- Job: centres two vacuum flanges, stops them at a fixed gap, and carries a seal and a filter disc. 5,000 a year.
- Datum: the ring's axis and mid-plane. Flange faces close hard by hand clamp at ±1.95 mm; each has a recess 26.2 mm across, with its floor at ±4.45 mm.
- Seal: FKM O-ring, 28 mm inside, 5 mm cord, centred on the mid-plane. Stretch it 1 to 5% and squeeze it at least 20% between the flanges.
- Filter: porous steel disc, 24.09 ± 0.05 mm across, 2 mm thick, edges chamfered 0.2 mm. It yields at 50 to 80 MPa. Keep it at least 2 mm inside both ends, with 370 mm² or more open to gas.
- Load: 45 N on the disc, either way along the axis; no gas may pass its rim.
- Surroundings: high vacuum, -15 to 150 °C; no glue, grease or plating.

Vacuum without plating points to 304 stainless, passivated. I turn it from hollow bar, with all diameters cut in one grip so that they run true.

Lips of 26 mm, +0.05/-0.1, enter the recesses without binding. At 8 mm overall they stay 0.45 mm off the floors, so the flanges stop on the 3.9 ± 0.05 mm web. A hollow in its rim, 28.8 mm at the root, stretches the O-ring 2.9%.

The disc is pressed into a 24 ± 0.01 mm pocket, 0.03 to 0.15 mm tight, which closes the gap at its rim and holds it against reverse load. A 0.5 mm shoulder takes the other direction and leaves a 23 mm bore, 415 mm².

The pocket lies within the web, because the lower lip, 0.9 mm thick, would swell under the fit. A mouth 3 mm deep and nominally 24.2 mm across clears the largest disc, 24.14 mm, on its way past that lip, and a 15° taper leads it in. The mouth must be held to ±0.05 mm, so 24.15 mm at least: the general ±0.2 mm of ISO 2768-m would allow 24.0 mm, and the disc would then force the lip outward. The shoulder's corner is R0.1, inside the disc's chamfer.

The model, in OpenSCAD:

```openscad
// Carrier ring.

$fn = 96;

LIP_D = 26;  // KF25, ISO 2861: enters the flange's recess of 26.2 x 2.5
HEIGHT = 8;
WEB_T = 3.9;  // KF25: the metal stop between the flange faces
WEB_D = 30;
BORE_D = 23;
BORE_L = 2.5;  // from the upper end down to the disc
LIP_CHAMFER = 0.2;
EDGE_BREAK = 0.1;
CORNER_R = 0.1;
SEAT_D = 28.8;  // root of the hollow rim, which stretches the O-ring by 3%
POCKET_D = 24;  // within the stiff web; leaves a shoulder of 0.5 for the disc
MOUTH_D = 24.2;
MOUTH_L = 3;
LEAD_ANGLE = 15;  // taper from mouth to pocket
LEAD_IN = (MOUTH_D - POCKET_D) / 2 / tan(LEAD_ANGLE);
SHOULDER = HEIGHT - BORE_L;  // above the lower end
CORD_D = 5;  // KF25: 28 x 5, squeezed by 21% when the flanges meet the web
CORD_CIRCLE_D = SEAT_D + CORD_D;
eps = 0.01;

// Half section of a disc with chamfered rims
module disc_profile(d, h, c) {
    polygon([
        [0, -h / 2], [d / 2 - c, -h / 2], [d / 2, -h / 2 + c],
        [d / 2, h / 2 - c], [d / 2 - c, h / 2], [0, h / 2]
    ]);
}

// Two lips, and between them the web with the O-ring's seat
module body_profile() {
    difference() {
        // Rounded corners between lips and web
        offset(r = -CORNER_R) offset(delta = CORNER_R) {
            disc_profile(LIP_D, HEIGHT, LIP_CHAMFER);
            disc_profile(WEB_D, WEB_T, EDGE_BREAK);
        }
        translate([CORD_CIRCLE_D / 2, 0]) circle(d = CORD_D);
    }
}

// Bore with a chamfered upper end
module bore_profile() {
    top = HEIGHT / 2;
    polygon([
        [0, -top - eps], [BORE_D / 2, -top - eps],
        [BORE_D / 2, top - LIP_CHAMFER],
        [BORE_D / 2 + LIP_CHAMFER + eps, top + eps], [0, top + eps]
    ]);
}

// Pocket for the disc, open below through a wider mouth and a lead-in
module pocket_profile() {
    translate([0, -HEIGHT / 2]) {
        // Rounded corner at the shoulder
        offset(r = CORNER_R) offset(delta = -CORNER_R)
            square([POCKET_D / 2, SHOULDER]);
        polygon([
            [0, -eps], [MOUTH_D / 2 + EDGE_BREAK + eps, -eps],
            [MOUTH_D / 2, EDGE_BREAK], [MOUTH_D / 2, MOUTH_L],
            [POCKET_D / 2, MOUTH_L + LEAD_IN], [0, MOUTH_L + LEAD_IN]
        ]);
    }
}

rotate_extrude()
    difference() {
        body_profile();
        bore_profile();
        pocket_profile();
    }
```
